A hand shower is built from two shells. This is the front one, with the spray face. Lengths are from the underside of the hose tail's flange, 1 mm below the shells' foot, heights from the seam.

- Seam outline, shared with the back: 24 mm wide at the grip, 54 mm at the head, from 1 to 261 mm. The back has a groove 1.5 mm deep, 1.2 mm inside the outline. As the back's wall is 2.5 mm, the groove is 1.3 mm wide and open to the inside.
- The back carries the foot up to 8 mm, and a round collar of 19 mm up to 14 mm.
- Brass hose tail on the centre line: an 11 mm neck, 2.5 mm wide, at 42 mm. This shell must lock it lengthwise against about 17 N.
- Spray face: 46.8 × 107.8 × 2.5 mm, centred at 202 mm, fitted flush. Under it a 1.5 mm soft mat, 43.4 × 104.4 mm, sealing at 10 to 25% squeeze.
- Twelve 7.5 mm bosses rise from the back, within 33 × 86 mm, and are welded to posts on the face, so that it doesn't bow.
- Nozzles spread over 34 × 86 mm; about 1 bar.
- Chrome look, permanently closed. 5,000 a year.

ABS can be moulded, plated and welded, which covers shape, look and closure at once. Chrome doesn't weld, so the tongue, the half-round at the foot and the floor of the face's step are masked for plating. Walls are 2.5 mm round the grip, thinning to 1.4 mm over the back's collar, with 1° of draft.

The head is 6.5 mm high and is stepped from the front. The first step, 47 × 108 mm and 2.5 mm deep, takes the face flush. The rim beside it is only 3.5 mm wide, so the shell's edge is rounded by 3 mm: 6 mm would lower the rim and leave the face about 0.5 mm proud along its long sides. The next is 1.25 mm deeper and holds the mat, squeezed by 17% on a ledge 2.5 mm wide. Inside it a 39 × 100 mm window lets water reach every nozzle and the back's bosses reach the face.

Round the seam runs a tongue, 1.1 mm wide and 1.5 mm high, that drops into the back's groove. A 0.3 mm ridge on its tip melts first in ultrasonic welding. At the foot, a half-round of 19 mm closes over the back's collar. The 3 mm rounding runs down the grip to there, so the back's designer is asked to round the front edges of the foot by 3 mm as well: at 6 mm they would lie 1.2 mm lower than this shell's.

A 2 mm rib at 42 mm has an 11.2 mm half-round cut-out. Closing the shells drops it into the tail's neck, so the weld also locks the tail.

CAD program (CadQuery, mm):

```python
"""Handset front. Its rib is a fork that locks the tail in."""

import math

import cadquery as cq

DRAFT = 1
SKIN = 2.5
RIDGE_W, RIDGE_H = 0.6, 0.3  # energy director of an ultrasonic weld, drawn into the face that it melts on
MAT_T = 1.5
SQUEEZE = 0.25
POST_H = MAT_T - SQUEEZE
HANDSET_L, HANDSET_W, GRIP_W, NECK_Y, SHOULDER_Y, FOOT_Y, FERRULE = 261, 54, 24, 118, 152, 1, 8
FACE_W = 47
FACE_L = 108
FACE_Y = 202
FACE_Z = 6.5
TAIL_WALL = 6
TAIL_NECK = 11
TAIL_FORK = 42
HANDSET_RIB = 2
TONGUE_INSET = 1.3
TONGUE_W = 1.1
TONGUE_H = 1.5


def bore(d, y0, y1):
    """A cutter along the axis of the grip."""
    return cq.Workplane("ZX", origin=(0, y0, 0)).circle(d / 2).extrude(y1 - y0)


def handset_plan(inset=0.0):
    half = [(GRIP_W / 2, FOOT_Y), (GRIP_W / 2 + 0.5, NECK_Y), (HANDSET_W / 2, SHOULDER_Y), (HANDSET_W / 2, HANDSET_L)]
    plan = cq.Wire.makePolygon(half + [(-x, y) for x, y in reversed(half)], close=True)
    for y, radius in ((NECK_Y, 70), (SHOULDER_Y, 40), (HANDSET_L, 18)):
        plan = plan.fillet2D(radius, [v for v in plan.Vertices() if abs(v.Y - y) < 1e-4])
    if inset:
        plan = plan.offset2D(-inset)[0]
    return cq.Workplane("XY").newObject([plan]).toPending()


def handset_half(inset=0.0):
    """The front of the handset, from the seam on z = 0."""
    bend = math.atan2(11.5 - FACE_Z, NECK_Y)
    run = 600 * math.tan(bend / 2)
    z = FACE_Z - inset
    above = (
        cq.Workplane("YZ")
        .moveTo(0, 11.5 - inset)
        .lineTo(NECK_Y - run * math.cos(bend), z + run * math.sin(bend))
        .tangentArcPoint((NECK_Y + run, z), relative=False)
        .lineTo(HANDSET_L + 5, z)
        .lineTo(HANDSET_L + 5, 25)
        .lineTo(0, 25)
        .close()
        .extrude(HANDSET_W, both=True)
    )
    return (
        handset_plan(inset)
        .extrude(20, taper=DRAFT)
        .cut(above)
        .edges()
        .filter(lambda e: min(v.Z for v in e.Vertices()) > 1)
        .filter(lambda e: abs(e.Center().x) > 1 or e.Center().y > HANDSET_L - 5)
        .fillet(3 - inset)  # more would lower the rim beside the face
    )


def between(shape, y0, y1):
    """So much of a shape's length, with draft at the two ends."""
    return (
        cq.Workplane("YZ")
        .polyline([(y0, 0), (y0 + 0.5, -25), (y1 - 0.5, -25), (y1, 0), (y1 - 0.5, 25), (y0 + 0.5, 25)])
        .close()
        .extrude(HANDSET_W, both=True)
        .intersect(shape)
    )


def handset_lip(inset, width, start):
    lip = handset_plan(inset).extrude(-TONGUE_H).cut(handset_plan(inset + width).extrude(-TONGUE_H))
    return between(lip, start, HANDSET_L + 1)


def ridge(plan, z):
    """An energy director that hangs from the level z, along the outline of a plan."""
    path = plan.val().moved(cq.Location(cq.Vector(0, 0, z)))
    section = cq.Plane(origin=path.positionAt(0.01), xDir=(0, 0, -1), normal=path.tangentAt(0.01))
    return (
        cq.Workplane(section)
        .polyline([(0, -RIDGE_W / 2), (RIDGE_H, 0), (0, RIDGE_W / 2)])
        .close()
        .sweep(path, transition="right")
    )


def face_pocket(inset, floor):
    return (
        cq.Workplane("XY", origin=(0, FACE_Y, floor))
        .rect(FACE_W - 2 * inset, FACE_L - 2 * inset)
        .extrude(FACE_Z)
        .edges("|Z")
        .fillet(14 - inset)
    )


FACE_SEAT, COLLAR_END, TAIL_COLLAR = FACE_Z - SKIN, FERRULE + TAIL_WALL, GRIP_W - 2 * SKIN


def handset_hollow(body, room, end, rib, saddle):
    """Leaves an end wall, and a rib with a saddle for the tail."""
    return (
        body.cut(between(room, COLLAR_END, rib - HANDSET_RIB / 2))
        .cut(between(room, rib + HANDSET_RIB / 2, end))
        .cut(bore(saddle + 0.2, rib - HANDSET_RIB, rib + HANDSET_RIB))
    )


front = between(handset_half(), FERRULE + 0.05, HANDSET_L + 1)
front = handset_hollow(front, handset_half(SKIN), FACE_Y - FACE_L / 2 - 2, TAIL_FORK, TAIL_NECK)
front = front.cut(bore(TAIL_COLLAR, 0, COLLAR_END + 0.5))
front = front.union(handset_lip(TONGUE_INSET, TONGUE_W, FERRULE + 1.2))
front = front.union(
    between(ridge(handset_plan(TONGUE_INSET + TONGUE_W / 2), -TONGUE_H), FERRULE + 1.5, HANDSET_L + 1)
)
for inset, floor in ((0, FACE_SEAT), (1.5, FACE_SEAT - POST_H), (4, 0)):
    front = front.cut(face_pocket(inset, floor))

result = front
```
